A vane swings in a round air chamber, and a fixed wall at the top parts the two air spaces. Design the stiff core of that wall; a soft sealing skin is moulded onto it afterwards.

- Chamber: Ø98, 39 mm wide, R3 outer corners. The vane's Ø42 hub turns beneath the wall.
- The skin needs 1.8 mm between the core and every chamber surface and the hub.
- Air enters through Ø4 holes 20° each side of the top. With its skin the wall must stay within 15° each side.
- Each end wall of the chamber has a round-ended slot, 16.15 radially by 6.15 and 3 deep, centred 36.5 mm from the axis. These slots are the only hold.
- Up to 8 bar acts on either side in turn: 0.8 × 39 × 28 = 870 N.
- Greased, compressed air; 1,500 a year.

Both the shape and the skin to follow point to injection moulding. PA6 with 30% glass is stiff enough and is a usual partner for moulded-on polyurethane.

The core is a wedge that follows the chamber's radial lines, set back to leave room for the skin. A tongue 16 x 6 on each end enters the housing slots by 2.5 mm. Each carries 435 N about 3 mm from its root, which is 435 × 3 / 81 = 16 MPa of bending. The roots are rounded 0.8 and the tips chamfered 0.5 to find the slots.

Solid, the wedge would be thick at its outer end and would sink as it cooled. Two pockets in each flank leave a 3 mm web down the middle with ribs round them, near one wall thickness everywhere but in the tongues. These stay solid and 6 mm thick, twice the web: they may sink a little or hold a void at their middle, where bending is least, so the first mouldings are to be measured and cut open there. The pockets have 1° of draft and rounded floors, and open to both sides, so a mould parted through the tongues needs no slides.

CAD program (build123d, mm):

```python
"""Partition core."""

from collections import namedtuple
from math import cos, radians, sin, sqrt
from build123d import *

DRAFT, CAST_R = 1, 0.8
Round = namedtuple("Round", "r")
CHAMBER_D, HUB_D, VANE_W, CHAMBER_CORNER = 98, 42, 39, Round(3)
TONGUE_R = 36.5
TONGUE_L = 16
TONGUE_W = 6
TONGUE_H = 2.5
LIP_UNDER = [(2.4, -1.2), (-0.4, -0.5)]
WEDGE_ANGLE, SKIN, WEDGE_WEB, WEDGE_RIM = 12.5, 1.8, 3, 2.5  # half the partition's angle


def polar(r, angle):
    """A place at radius r from the chamber's axis; the angle counts from the top."""
    return r * sin(radians(angle)), r * cos(radians(angle))


def swept(rows, near=None):
    """A loft through outlines of the chamber's section. A row is (angle from the top, distance from that radial plane, growth all round)."""
    with BuildPart() as body:
        for angle, off, grow in rows:
            across = Vector(*polar(1, angle + 90))
            inside, outside = near or sqrt((HUB_D / 2 - grow) ** 2 - off ** 2), sqrt((CHAMBER_D / 2 + grow) ** 2 - off ** 2)
            with BuildSketch(Plane(origin=across * off, x_dir=polar(1, angle), z_dir=across)) as outline:
                with Locations((inside, 0)):
                    Rectangle(outside - inside, VANE_W + 2 * grow, align=(Align.MIN, Align.CENTER))
                fillet(outline.vertices().group_by(Axis.X)[-1], CHAMBER_CORNER.r + grow)
        loft(ruled=True)
    return body.part


def flank(side, sizes):
    """Rows on one flank of the partition."""
    return [(side * WEDGE_ANGLE, -side * back, grow) for back, grow in sizes]


def partition_core_body():
    """The drafted wedge, with the tongues that hold it in both housings."""
    edge, root = [(LIP_UNDER[0][0], -SKIN - 0.2)], VANE_W / 2 - SKIN - 0.3
    with BuildPart() as tongues:
        for grow, half in ((CAST_R + 0.1, root), (0, VANE_W / 2 + TONGUE_H)):
            with BuildSketch(Pos(0, TONGUE_R)):
                SlotOverall(TONGUE_L + 2 * grow, TONGUE_W + 2 * grow, rotation=90)
            extrude(amount=half, both=True)
        fillet([e for f in tongues.faces().filter_by(Plane.XY) for hole in f.inner_wires() for e in hole.edges()], CAST_R)
        levels = tongues.edges().group_by(Axis.Z)
        chamfer(levels[0] + levels[-1], 0.5)
    with BuildPart() as core:
        add(swept([*flank(-1, edge), (0, 0, -SKIN), *flank(1, edge)]))
        add(tongues.part)
    return core.part


near, far = HUB_D / 2 + SKIN + WEDGE_RIM, CHAMBER_D / 2 - SKIN - WEDGE_RIM - 1
width = (VANE_W - 2 * SKIN - 3 * WEDGE_RIM) / 2
with BuildPart() as core:
    add(partition_core_body())
    for side in (Plane.YZ, Plane.YZ.rotated((0, 180, 0))):  # two pockets in each flank
        with BuildSketch(side.offset(WEDGE_WEB / 2)):
            with Locations(*[((near + far) / 2, k * (width + WEDGE_RIM) / 2) for k in (-1, 1)]):
                RectangleRounded(far - near, width - 0.3, 1.5)
        extrude(amount=CHAMBER_D / 2 * sin(radians(WEDGE_ANGLE)), taper=-DRAFT, mode=Mode.SUBTRACT)
    floors = [f for f in core.faces().filter_by(Plane.YZ) if abs(abs(f.center().X) - WEDGE_WEB / 2) < 0.01]
    fillet([e for f in floors for e in f.edges()], CAST_R)

result = core.part
```
